This is the fixed base of a floor-standing painting robot, 300 a year, with no money for steel dies. Datum: underside, on the turning axis.

- Below: four M16 on a 320 mm square; 12 mm dowels 150 mm left and right.
- Above: the reducer's still face, 176 mm round, at 108 mm, with eight M12 threads on 140 mm. From 114 mm up, parts turn round it, up to 262 mm in diameter. The turntable's underside runs at 185 mm.
- Centre: a 45 mm cable tube, fixed from below by three M5 on 60 mm. The cables need a slack loop underneath.
- Rear, 272 mm out: a 152 × 160 mm connector plate, its middle at 99.5 mm.
- End stop: a slider, foot 35.4 × 25 mm, neck 19.4 mm, on 119 mm radius. Its buffers run to 76° either side of front, plus a round end. Both are changed with the arm in place.
- Seals and covers: a V-ring for 290 mm round the top, against the turntable; a 130 × 74 mm cover over the stop, on four M5 at 84 × 59 mm; a 272 mm round cover underneath, on eight M4 at 256 mm. Old grease leaves the reducer by an M10 × 1 plug, and an M4 screw earths the base.

Crash loads: 14 kN on a buffer, 4.3 kN m tipping. Overspray outside.

A hollow body with a deck, a box and a curved slot suits a sand casting, and a pattern is affordable at 300 a year. Grey iron is cheap, and weight does no harm in a part that stands still. It is cast upright with one core and machined on five sides.

A round column stands on a 380 mm square foot, 24 mm thick. Tipping over a corner is the worst case for the bolts, and pulls 4.3 kN m / 0.453 m = 9.5 kN on one of them. Inside, the column is 276 mm wide and clears the turning parts by 7 mm. It ends at 182 mm, 3 mm under the turntable.

The deck is 35 mm thick and has a 176 mm pilot for the reducer. Its T-slot holds the slider down under 6 mm lips. The slot would leave only 3 mm of floor, so the hollow below narrows toward the deck and puts metal under the slot. A 114 × 43 mm window in front gives access to slider and buffers.

The deck's top lies at 113 mm, only 1 mm under the turning parts. Sand casting holds about ±1.5 mm, so on a face left as cast they could rub. The casting therefore has 3 mm more on this face, and is machined down to 113 mm from the pilot out to 268 mm in diameter. The step that is left at the wall stands 3 mm outside the turning parts.

The part in CadQuery (millimetres):

```python
"""Base."""

import math
import cadquery as cq

DRAFT = 1.5
STOCK = 3  # on cast faces that are machined
LEAD_IN = 0.5
V_RING_SEAT = 6
PITCH = {4: 0.7, 5: 0.8}
CLEARANCE = {12: 13.5, 16: 18}
COUNTERBORE = {12: 20, 16: 34}
DRILL_POINT, JIG_DRILL_POINT = 140, 118
PLUG_THREAD, PLUG_PITCH = 10, 1
UP, DOWN, AHEAD, BACK, NEAR, FAR = (0, 0, 1), (0, 0, -1), (1, 0, 0), (-1, 0, 0), (0, -1, 0), (0, 1, 0)


def facing(origin, normal, x=None):
    """A face of a piece: its normal points out of the metal."""
    return cq.Plane(origin, x or (FAR if abs(normal[0]) == 1 else AHEAD), normal)


def top(z, x=0, y=0):
    return facing((x, y, z), UP)


def under(z, x=0, y=0):
    return facing((x, y, z), DOWN)


def polar(r, angle):
    return r * math.cos(math.radians(angle)), r * math.sin(math.radians(angle))


def circle_of(d, count, first=0):
    return [polar(d / 2, first + 360 * k / count) for k in range(count)]


def both(*spots):
    """The spots and their mirror images across x = 0."""
    return [(side * x, y) for x, y in spots for side in (1, -1)]


def oblong(x0, x1, y0, y1, r=0):
    return [(x0, y0, r), (x1, y0, r), (x1, y1, r), (x0, y1, r)]


def outline(corners, at="XY"):
    """A closed wire from its corners, each (x, y) or (x, y, radius)."""
    turns = []
    for before, here, after in zip(corners[-1:] + corners[:-1], corners, corners[1:] + corners[:1]):
        p, r = cq.Vector(*here[:2]), here[2] if len(here) > 2 else 0
        a, b = [(cq.Vector(*q[:2]) - p).normalized() for q in (before, after)]
        half = a.getAngle(b) / 2
        run = r / math.tan(half)
        turns.append((r, p + a * run, p + (a + b).normalized() * (r / math.sin(half) - r), p + b * run))
    start = turns[-1][3]
    wire = cq.Workplane(at).moveTo(start.x, start.y)
    for r, a, middle, b in turns:
        wire = wire.lineTo(a.x, a.y)
        if r:
            wire = wire.threePointArc((middle.x, middle.y), (b.x, b.y))
    return wire.close()


def turned(corners):
    """A round piece from its half section (radius, z)."""
    return outline(corners, "XZ").revolve(360, (0, 0), (0, 1))


def rounded(width, height, r):
    return cq.Sketch().rect(width, height).vertices().fillet(r)


def blended(a, b, r):
    """Two cast bodies with a fillet where they meet."""
    whole = a.union(b)

    def on_both(edge):
        middle = cq.Vertex.makeVertex(*edge.positionAt(0.5).toTuple())
        return all(middle.distance(body.val()) < 1e-3 for body in (a, b))

    return whole.edges().filter(on_both).fillet(r)


CENTRE = [(0, 0)]


def drilled(face, spots, corners):
    """Like holes in one face, from the half section of their tool."""
    tool = turned(corners).val()
    return cq.Workplane(face).pushPoints(spots).eachpoint(lambda at: tool.moved(at), True)


def sunk(face, spots, d, depth, above=0):
    return cq.Workplane(face).workplane(offset=-depth).pushPoints(spots).circle(d / 2).extrude(depth + above)


def tapped(face, spots, m, depth):
    core = round(m - PITCH[m] + 0.01, 1) / 2
    drilled_to = depth + 3.5 * PITCH[m]
    point = core / math.tan(math.radians(DRILL_POINT / 2))
    return drilled(face, spots, [(0, 0), (m / 2, 0), (m / 2, -depth), (core, -depth), (core, -drilled_to), (0, -drilled_to - point)])


def bored(face, d, depth):
    """A seat with a lead-in."""
    r = d / 2
    return drilled(face, CENTRE, [(0, 0), (r + LEAD_IN, 0), (r, -LEAD_IN), (r, -depth), (0, -depth)])


OUTPUT, OUTPUT_PCD = 176, 140  # of reducer 1
OUTPUT_SPOTS = circle_of(OUTPUT_PCD, 8, 22.5)
BOLT_SQUARE = 320
BOLT_SPOTS = both((BOLT_SQUARE / 2, BOLT_SQUARE / 2), (BOLT_SQUARE / 2, -BOLT_SQUARE / 2))
BASE_FOOT, FOOT_HIGH, BASE_PARTING = 380, 24, 19
COLUMN, COLUMN_HIGH, COLUMN_INSIDE, CELLAR = 310, 182, 276, 236
BOX_REAR, BOX_HALF, BOX_TOP, BOX_WALL = -272, 78, 180, 13
BOX_INNER_END = COLUMN_INSIDE / 2 + BOX_WALL + 2
RIB_Y, RIB_THICK = 105, 16
DECK_UNDER, DECK_SEAT, DECK_TOP, DECK_FACED = 78, 108, 113, 268  # the deck's top is machined out to this diameter: parts turn 1 mm above it
CARRIER_SCREW_SEAT, HAUNCH = 81, (84, 36)  # the haunch backs the track: its radius under the deck, and its height at the wall
TUBE_D = 45
TUBE_FLANGE = 72
DECK_RING, DECK_GROOVE = (97, 2.5), (3.3, 1.9)  # bore and cord, width and depth: it seals the reducer's output face
V_RING_1, V_RING_1_STEP = 290, 12
TRACK_R, TRACK_WIDE, TRACK_NECK, TRACK_FLOOR, TRACK_LIP = 119, 36, 20, 81, 6  # the T-slot of the axis 1 stop
DOG_HALF, SLIDER_HALF, HORN_HALF, BUFFER_ARC, STOP_1_AT = 22, 11, 4, 37, 182  # degrees
SLIDER_RUN = STOP_1_AT - 180 + DOG_HALF + HORN_HALF
TRACK_HALF = SLIDER_RUN + SLIDER_HALF + BUFFER_ARC
STOP_WINDOW, STOP_WINDOW_DEEP, STOP_PAD_HALF, STOP_PAD_TOP, STOP_PAD_OUT = (114, 43), 37, 69, 146, 160  # slider and buffers are seen and changed through it, with the arm in place
STOP_FACE = facing((STOP_PAD_OUT, 0, TRACK_FLOOR + STOP_WINDOW[1] / 2), AHEAD)
DRAIN_Y, DRAIN_Z = 37, 95
BOX_MIDDLE = (BASE_PARTING + BOX_TOP) / 2
BOX_FACE = facing((BOX_REAR, 0, BOX_MIDDLE), BACK, NEAR)
BOTTOM_D, BOTTOM_DEEP = 272, 8


def connector_box():
    x0, x1 = BOX_REAR - 35, -100
    box = (
        cq.Workplane(top(BASE_PARTING, (x0 + x1) / 2))
        .rect(x1 - x0, 2 * BOX_HALF)
        .extrude(BOX_TOP - BASE_PARTING, taper=1)
        .faces(">Z").edges().fillet(7)
    )
    return box.cut(cq.Workplane("XY").box(100, 400, 400).translate((BOX_REAR - 50, 0, 100)))


def base_skin():
    half, r = BASE_FOOT / 2, COLUMN / 2
    plan = rounded(BASE_FOOT, BASE_FOOT, 36)
    foot = (
        cq.Workplane(top(BASE_PARTING))
        .placeSketch(plan)
        .extrude(FOOT_HIGH - BASE_PARTING, taper=DRAFT)
        .faces(">Z").edges().fillet(4)
        .union(cq.Workplane(under(BASE_PARTING)).placeSketch(plan).extrude(BASE_PARTING, taper=DRAFT))
    )
    column = turned([(0, BASE_PARTING), (r + 16, BASE_PARTING), (r + 16, FOOT_HIGH), (r + 2, FOOT_HIGH, 12), (r - 1, COLUMN_HIGH, 4), (0, COLUMN_HIGH)])
    pad_end = STOP_PAD_OUT + 2 * STOCK
    pad = (
        cq.Workplane(top(BASE_PARTING, (100 + pad_end) / 2))
        .placeSketch(rounded(pad_end - 100, 2 * (STOP_PAD_HALF + 3), 7))
        .extrude(STOP_PAD_TOP - BASE_PARTING, taper=DRAFT)
        .faces(">Z").edges().fillet(3)
    )
    skin = blended(foot.union(column), pad, 5)
    for y in (RIB_Y, -RIB_Y):
        low = outline(oblong(60, half - 6, y - RIB_THICK / 2, y + RIB_THICK / 2, 6), top(FOOT_HIGH - 2))
        high = outline(oblong(62, 104, y - 5, y + 5, 4), top(126))
        rib = cq.Workplane(obj=cq.Solid.makeLoft([low.val(), high.val()], True))
        skin = blended(skin, rib, 4)
    return skin.union(connector_box())


def track(wide, roof):
    """A length of the stop's slot, with round ends."""
    inner, outer = TRACK_R - wide / 2, TRACK_R + wide / 2
    (x, y), (u, v) = polar(TRACK_R, TRACK_HALF), polar(wide / 2, TRACK_HALF + 90)
    return (
        cq.Workplane(top(TRACK_FLOOR))
        .moveTo(*polar(inner, -TRACK_HALF))
        .threePointArc((inner, 0), polar(inner, TRACK_HALF))
        .threePointArc((x + u, y + v), polar(outer, TRACK_HALF))
        .threePointArc((outer, 0), polar(outer, -TRACK_HALF))
        .threePointArc((x + u, -y - v), polar(inner, -TRACK_HALF))
        .close()
        .extrude(roof - TRACK_FLOOR)
    )


# Under the deck with the tunnel and the connector box, and above the deck round the reducer
cellar = turned([(0, -STOCK), (CELLAR / 2 + 2, -STOCK), (CELLAR / 2, HAUNCH[1], 10), (HAUNCH[0], DECK_UNDER, 6), (0, DECK_UNDER)])
box_room = (
    cq.Workplane(BOX_FACE)
    .workplane(offset=BOX_REAR + 125)
    .placeSketch(rounded(126, 134, 12))
    .extrude(STOCK - BOX_REAR - 125)
    .cut(cq.Workplane("XY").circle(BOX_INNER_END).extrude(BOX_TOP))
)
tunnel = (
    cq.Workplane("YZ", origin=(-170, 0, (31 + DECK_UNDER - 4) / 2))
    .placeSketch(rounded(100, DECK_UNDER - 4 - 31, 10))
    .extrude(110)
)
well = turned([(0, DECK_TOP + STOCK), (COLUMN_INSIDE / 2, DECK_TOP + STOCK, 5), (COLUMN_INSIDE / 2 + 2, COLUMN_HIGH + 1), (0, COLUMN_HIGH + 1)])

base = base_skin().cut(cellar).cut(tunnel).cut(box_room).cut(well)
base = base.cut(cq.Workplane(top(DECK_TOP)).circle(DECK_FACED / 2).extrude(2 * STOCK))

# The V-ring's step
v_ring, outside = V_RING_1 / 2, V_RING_1 / 2 + V_RING_1_STEP
base = base.cut(turned([
    (v_ring - LEAD_IN, COLUMN_HIGH), (v_ring, COLUMN_HIGH - LEAD_IN), (v_ring, COLUMN_HIGH - V_RING_SEAT),
    (outside, COLUMN_HIGH - V_RING_SEAT), (outside, COLUMN_HIGH + 10), (v_ring - LEAD_IN, COLUMN_HIGH + 10),
]))

# The axis 1 stop: pad, window and track
base = (
    base
    .cut(cq.Workplane(STOP_FACE).center(0, 5).placeSketch(rounded(2 * STOP_PAD_HALF + 30, 100, 10)).extrude(10))
    .cut(cq.Workplane(STOP_FACE).workplane(offset=-STOP_WINDOW_DEEP).placeSketch(rounded(*STOP_WINDOW, 6)).extrude(STOP_WINDOW_DEEP))
    .cut(track(TRACK_NECK, DECK_TOP))
    .cut(track(TRACK_WIDE, DECK_TOP - TRACK_LIP))
    .cut(sunk(top(DECK_TOP), [(TRACK_R - 3, 0)], TRACK_WIDE + 2, DECK_TOP - TRACK_FLOOR, above=4))  # lets the slot's cutter in
    .cut(tapped(STOP_FACE, both((42, 29.5), (42, -29.5)), 5, 12))
)

# Old grease leaves reducer 1 at its lowest point
drain_face = facing((0, COLUMN / 2 + 1 - 12, DRAIN_Z), FAR)
base = (
    base
    .cut(sunk(top(DECK_SEAT), [(0, DRAIN_Y)], 10, DECK_SEAT - DRAIN_Z + 6))
    .cut(sunk(drain_face, CENTRE, 18, 0, above=13))
    .cut(sunk(drain_face, CENTRE, PLUG_THREAD, 10))
    .cut(sunk(drain_face, CENTRE, PLUG_THREAD - PLUG_PITCH, COLUMN / 2 - 1 - 12 - DRAIN_Y))
)

# One of a pair across a joint: a two-pin gauge enters both when the axis stands at zero
zero_point = 1.9 / math.tan(math.radians(JIG_DRILL_POINT / 2))
base = base.cut(drilled(facing((0, COLUMN / 2 - 0.5, COLUMN_HIGH - 14), FAR), CENTRE, [(0, 1), (2, 1), (2, -4), (0, -4 - zero_point)]))

# The reducer's seat and its seal
ring_r = sum(DECK_RING) / 2
base = (
    base
    .cut(turned(oblong(ring_r - DECK_GROOVE[0] / 2, ring_r + DECK_GROOVE[0] / 2, DECK_SEAT - DECK_GROOVE[1], DECK_SEAT + DECK_GROOVE[1])))
    .cut(bored(top(DECK_TOP), OUTPUT, DECK_TOP - DECK_SEAT))
    .cut(sunk(under(DECK_UNDER), OUTPUT_SPOTS, COUNTERBORE[12], CARRIER_SCREW_SEAT - DECK_UNDER))
    .cut(sunk(under(CARRIER_SCREW_SEAT), OUTPUT_SPOTS, CLEARANCE[12], DECK_SEAT - CARRIER_SCREW_SEAT))
    .cut(sunk(under(DECK_UNDER), CENTRE, TUBE_FLANGE + 4, CARRIER_SCREW_SEAT - DECK_UNDER))
    .cut(bored(under(CARRIER_SCREW_SEAT), TUBE_D, DECK_SEAT - CARRIER_SCREW_SEAT))
    .cut(tapped(under(CARRIER_SCREW_SEAT), circle_of(60, 3), 5, 12))
    .cut(sunk(top(DECK_TOP), circle_of(OUTPUT_PCD, 4, 45), 9, DECK_TOP - DECK_UNDER))  # hold the casting for its first cut
)

# The connector box: earth, kept bare of paint, and cover
base = (
    base
    .cut(sunk(facing((-BOX_INNER_END, 0, BOX_MIDDLE), BACK, NEAR), CENTRE, 14, 2, above=1))
    .cut(tapped(facing((-BOX_INNER_END + 2, 0, BOX_MIDDLE), BACK, NEAR), CENTRE, 4, 9))
    .cut(tapped(BOX_FACE, both((69, 0), (66, 72), (66, -72)), 5, 12))
)

# The foot: bolts, a reamed hole and a short slot for two dowels, the bottom cover, and the flat where the casting's gate stood
dowel_point = 5.9 / math.tan(math.radians(DRILL_POINT / 2))
base = (
    base
    .cut(sunk(top(FOOT_HIGH), BOLT_SPOTS, COUNTERBORE[16], 2, above=1))
    .cut(sunk(under(0), BOLT_SPOTS, CLEARANCE[16], FOOT_HIGH))
    .cut(drilled(under(0), [(0, 150)], [(0, 0), (6, 0), (6, -13), (5.9, -13), (5.9, -14.5), (0, -14.5 - dowel_point)]))
    .cut(cq.Workplane("XY").center(0, 150).slot2D(15, 12, 90).extrude(13))
    .cut(sunk(under(0), CENTRE, BOTTOM_D + 2, BOTTOM_DEEP))
    .cut(tapped(under(BOTTOM_DEEP), circle_of(256, 8, 22.5), 4, 9))
    .cut(cq.Workplane("XY").center(0, BASE_FOOT / 2 + 9).slot2D(120, 20).extrude(FOOT_HIGH + 1))
)

result = base
```
